- Carries the electrics of an insect killer and holds the tops of two wire guards. 100,000 a year.
- Datum: centre of its underside, x along the unit.
- Housing: 348 long, 91 wide inside. Grooves 2.4 high from z 0 reach in to y ±41.5. It slides in endways, between stops at x ±174.
- Above: circuit board, holes at x -90 and 50, y ±25. Transformer, 270 g, feet at x 73 and 137, y 0, coil 7 below them. Two snap-in terminal strips, 4.5 peg holes at x ±154, y 15 and 33, for a 2 mm sheet.
- Below: four steel brackets, 9 wide, top faces at z -7.5, screws at x ±137.8, y ±28. They must not turn.
- Guard top wires: inner faces at y ±37.6, z -6.5, pushed inward with 20 N.
- Leads pass at (159, -20.5) and (-159, 2), each 3 thick, at 2000 V, with a push-on receptacle for a 2.8 tab, and at (-104, 18.5), a 2.2 earth lead.
- UV-A tubes 60 below, all day; mains above.

UV from below and mains above settle the material: a UV-stabilised, flame-retardant polycarbonate, injection moulded and parted at the underside.

The plate is 2 mm thick, which suits the terminal strips' pegs and leaves 0.4 mm of play in the grooves. It is 346.6 × 90.2 mm, so it slides in freely and has 1.4 mm of end play between the stops.

Six posts, 9 mm high, carry board and transformer; the coil then hangs 2 mm clear of the plate. All bosses are 7 mm across with 2.5 mm pilots for 2.9 screws.

Underneath, four bosses come down 7.5 mm to the brackets. A pair of ribs, 9.4 mm apart, straddles each 9 mm bracket and keeps it from turning. Two long ribs stand 0.5 mm behind the guards' top wires and stop them when pushed. They end short of the brackets. Four low ribs run the full length. Three 5 mm holes pass the leads.

Polycarbonate needs about 0.5° of draft a side to leave its mould cleanly. Straight low ribs, 3 mm deep, and straight pilots in the bracket bosses, 9.5 mm deep, would have none and would drag. So the ribs taper by 0.5° a side, and these pilots narrow from 2.5 mm at the mouth to 2.3 mm at the top, 0.6° a side, like those of the posts.

The part in FreeCAD (millimetres):

```python
"""Gear plate."""

import math

import FreeCAD as App
import Part
from FreeCAD import Vector

HALF = 174  # centre to the rim of an end frame
DEPTH = 94
WALL, DRAFT, RIB, RIB_DRAFT = 2, 1, 1.6, 0.5  # mouldings; RIB at its root
HARD_PILOT = 2.5
BOSS = 7
SIDES = (-1, 1)
SKIN = 1.5
GEAR_Z = 246.5
GEAR_PLAY = 0.4
GEAR_END_PLAY = 1.4
PEG_HOLE, PEG_PITCH = 4.5, 18  # snap pegs of the terminal strips
SET_DOWN = 0.3  # crossing wires sink into each other as they are welded
ROD_Y = (-20.5, 2)
LUG_X = 159
WIRE = 1.8
PITCH = 10.6
GUARD_Y = 40
BACKING_Z = 237.5
BACKING_PLAY = 0.5
CROSSING = WIRE - SET_DOWN
CLIP_X = 13 * PITCH
BRACKET_W = 9
BRACKET_TOP = 239
BRACKET_Y = 28
BRACKET_PLAY = 0.2
BOND_Y = 18.5  # each guard's earth stud, in the foot of its left bracket
POST_H = 9
BOARD_X = -20
BOARD_HOLES = (140, 50)
TRANSFORMER_X, TRANSFORMER_FEET = 105, 64
STRIP_X = 154
STRIP_Y = 24
BOARD_POSTS = [(BOARD_X + a * BOARD_HOLES[0] / 2, b * BOARD_HOLES[1] / 2) for a in SIDES for b in SIDES]
TRANSFORMER_POSTS = [(TRANSFORMER_X + s * TRANSFORMER_FEET / 2, 0) for s in SIDES]
LEAD_HOLES, BOND_HOLE = [(LUG_X, ROD_Y[0]), (-LUG_X, ROD_Y[1])], (-104, BOND_Y)

length, drop = 2 * HALF - GEAR_END_PLAY, GEAR_Z - BRACKET_TOP
posts = BOARD_POSTS + TRANSFORMER_POSTS


def hanging_rib(x, y, size_x, size_y, height):
    """Drafted rib under the plate, centred on x, y; its sizes are those at the root."""
    inset = height * math.tan(math.radians(RIB_DRAFT))
    a, b = size_x / 2, size_y / 2
    rib = Part.makeWedge(-a, 0, -b, inset - b, inset - a, a, height, b, b - inset, a - inset)
    rib.rotate(Vector(0, 0, 0), Vector(1, 0, 0), -90)
    return rib.translated(Vector(x, y, 0))


width = DEPTH - 2 * (SKIN + GEAR_PLAY)
plate = Part.makeBox(length, width, WALL, Vector(-length / 2, -width / 2, 0))
plate = plate.makeFillet(1, [e for e in plate.Edges if abs(e.tangentAt(e.FirstParameter).z) > 0.9])
lead_holes = [Part.makeCylinder(2.5, WALL, Vector(x, y, 0)) for x, y in LEAD_HOLES + [BOND_HOLE]]
peg_holes = [
    Part.makeCylinder(PEG_HOLE / 2, WALL, Vector(a * STRIP_X, STRIP_Y + b * PEG_PITCH / 2, 0))
    for a in SIDES
    for b in SIDES
]
plate = plate.cut(lead_holes + peg_holes)

post_top = BOSS / 2 - POST_H * math.tan(math.radians(DRAFT))
plate = plate.fuse([Part.makeCone(BOSS / 2, post_top, POST_H, Vector(x, y, WALL)) for x, y in posts])
plate = plate.cut(
    [
        Part.makeCone(HARD_PILOT / 2 - 0.1, HARD_PILOT / 2, POST_H + 0.5, Vector(x, y, WALL - 0.5))
        for x, y in posts
    ]
)

# stiffening ribs
ribs = [hanging_rib(0, s * y, length, 1.2, 3) for s in SIDES for y in (10, BRACKET_Y)]

# ribs that keep the guards' tops from being pushed toward the grid, and the brackets from turning
guard_rib_y = GUARD_Y - CROSSING - BACKING_PLAY - (WIRE + RIB) / 2
guard_ribs = [
    hanging_rib(0, s * guard_rib_y, 2 * (CLIP_X - BRACKET_W), RIB, GEAR_Z - BACKING_Z) for s in SIDES
]
bracket_ribs = [
    hanging_rib(
        a * CLIP_X + b * (BRACKET_W + 2 * BRACKET_PLAY + RIB) / 2,
        c * (BRACKET_Y + BOSS / 2),
        RIB,
        BOSS + 2,
        GEAR_Z - BACKING_Z,
    )
    for a in SIDES
    for b in SIDES
    for c in SIDES
]

# bosses for the clip brackets
clips = [(a * CLIP_X, b * BRACKET_Y) for a in SIDES for b in SIDES]
boss_tip = BOSS / 2 - drop * math.tan(math.radians(DRAFT))
bosses = [Part.makeCone(BOSS / 2, boss_tip, drop, Vector(x, y, 0), Vector(0, 0, -1)) for x, y in clips]
plate = plate.fuse(ribs + guard_ribs + bracket_ribs + bosses)
boss_pilots = [
    Part.makeCone(HARD_PILOT / 2, HARD_PILOT / 2 - 0.1, WALL + drop, Vector(x, y, -drop)) for x, y in clips
]  # widest at its mouth, underneath
plate = plate.cut(boss_pilots)

result = plate.removeSplitter()
Part.show(result)
```
